- A soft seat at each end of a keyboard stand's arm: the keyboard's front and back edges rest on these.
- The arm is a round steel tube, 22 mm outside and 330 mm long, with sawn ends.
- Measured from the arm's middle, the keyboard's edges lie at 133 mm and the tube ends at 165 mm.
- A 2 mm strap goes round the arm under the keyboard and must stay free to slide.
- Load: 110 N on each cap, and a sideways push from the player.
- It goes on by hand and stays on without glue.
- It must not scratch black paint.
- Four to a stand, 120,000 a year.

Rubber grips both the tube and the painted edge, and one pressing over a core makes the whole cap.

The bore is 21.2 mm, 0.8 mm under the tube, so the cap holds by its own stretch. It is 39 mm deep behind a 3 mm closed end, which covers the sawn edge. Pushed home, the cap runs from 168 mm back to 126 mm from the arm's middle and so reaches 7 mm under the keyboard.

An outside diameter of 28 mm lifts the keyboard 3 mm off the tube, leaving about 1 mm over the strap. The closed end is rounded by 2 mm. Twenty-eight grooves, 0.6 mm deep, run the full length, in line with the mould's opening, so they make no undercut.

The part in FreeCAD (millimetres):

```python
"""Arm cap."""

import FreeCAD as App
import Part
from FreeCAD import Vector

ARM_D = 22
ARM_CAP_D = 28
ARM_CAP_L = 42
CAP_END = 3
CAP_GRIP = 0.8

Z_AXIS = Vector(0, 0, 1)

cap = Part.makeCylinder(ARM_CAP_D / 2, ARM_CAP_L)
top_edges = [e for e in cap.Edges if e.CenterOfMass.z > ARM_CAP_L - 0.1]
cap = cap.makeFillet(2, top_edges)
# Turn the seam into a groove, so that it doesn't split a rib
cap = cap.rotated(Vector(0, 0, 0), Z_AXIS, 180 / 28)

groove = Part.makeBox(1.2, 1.2, ARM_CAP_L, Vector(ARM_CAP_D / 2 - 0.6, -0.6, 0))
grooves = [
    groove.rotated(Vector(0, 0, 0), Z_AXIS, 180 / 28 + i * 360 / 28)
    for i in range(28)
]
bore = Part.makeCylinder((ARM_D - CAP_GRIP) / 2, ARM_CAP_L - CAP_END)

result = cap.cut(grooves).cut(bore)
Part.show(result)
```
